In an aircraft's tail, a small crank turns a servo's rotation into the push and pull of a control rod. Datum: the shaft's axis, at the bearing face beside which the crank turns.

- Shaft end: 7 mm in diameter with two flats 4.6 mm apart and 2.9 mm long, square to the crank's length. They start at a shoulder 0.1 mm outward from the bearing face, on which the crank seats. The shaft has a pilot hole for a 2 × 8 mm thread-forming screw.
- Rod: a ball on an M2 screw, 17 mm from the axis.
- Torque: 0.32 N·m at most, in both directions.
- No play is allowed, as it would let the control surface flutter.
- Room: the pocket's floor is 5.5 mm from the axis, on the side away from the ball; 11.5 mm is free outward from the bearing face.
- Two per aircraft, 6,000 a year.

Play is the main risk, so the fit on the shaft comes first. The opening is 4.56 mm across the flats, 0.04 mm tighter than the shaft, and PA6 is tough enough to be pressed on without cracking. At full torque the flats carry a couple of about 0.32 / 0.0035 = 91 N, spread over roughly 8 mm² a side: some 12 MPa on average. It rises toward the flats' edges, to about 24 MPa, still under the 40 MPa or so at which damp PA6 yields.

The opening is a blind 2.95 mm deep. A low boss brings the hub to 4.5 mm, which leaves 1.55 mm of plastic under the screw's head to clamp the arm.

The arm is 3 mm thick and tapers from a 5.2 mm hub radius, just inside the pocket's floor, to 2.8 mm round the 2.1 mm ball hole. The rod's force is 0.32 / 0.017 = 19 N. Ten millimetres from the ball the arm is about 8.5 mm wide, so bending there is near 5 MPa.

It is injection moulded, with the flats formed by a pin in the core.

The model, in CadQuery:

```python
"""Tail arm. z = 0 on its inner face, 0.1 mm outward from the bearing face; x runs from the shaft's axis to the ball."""

import math

import cadquery as cq

CLEAR = 2.2
TAIL_ARM = 17
BALL_HOLE = 2.1
BLADE_THICK = 3
JOURNAL = 7
FLATS = (4.6, 2.9)
FLATS_GRIP = 0.04

across, long = FLATS
hub_r, tip_r = 5.2, 2.8
# the blade's straight sides are tangent to both rounds
cos_a = (hub_r - tip_r) / TAIL_ARM
sin_a = math.sqrt(1 - cos_a**2)

arm = (
    cq.Workplane("XY")
    .moveTo(hub_r * cos_a, hub_r * sin_a)
    .threePointArc((-hub_r, 0), (hub_r * cos_a, -hub_r * sin_a))
    .lineTo(TAIL_ARM + tip_r * cos_a, -tip_r * sin_a)
    .threePointArc((TAIL_ARM + tip_r, 0), (TAIL_ARM + tip_r * cos_a, tip_r * sin_a))
    .close()
    .extrude(BLADE_THICK)
    .faces(">Z")
    .workplane(origin=(0, 0, 0))
    .circle(4)
    .extrude(1.5, taper=10)
)

socket = (
    cq.Workplane("XY")
    .circle(JOURNAL / 2)
    .extrude(long + 0.05)
    .intersect(
        cq.Workplane("XY").box(across - FLATS_GRIP, 10, long + 0.05, centered=(True, True, False))
    )
)

result = (
    arm.cut(socket)
    .faces(">Z")
    .workplane(origin=(0, 0, 0))
    .hole(CLEAR)
    .pushPoints([(TAIL_ARM, 0)])
    .hole(BALL_HOLE)
)
```
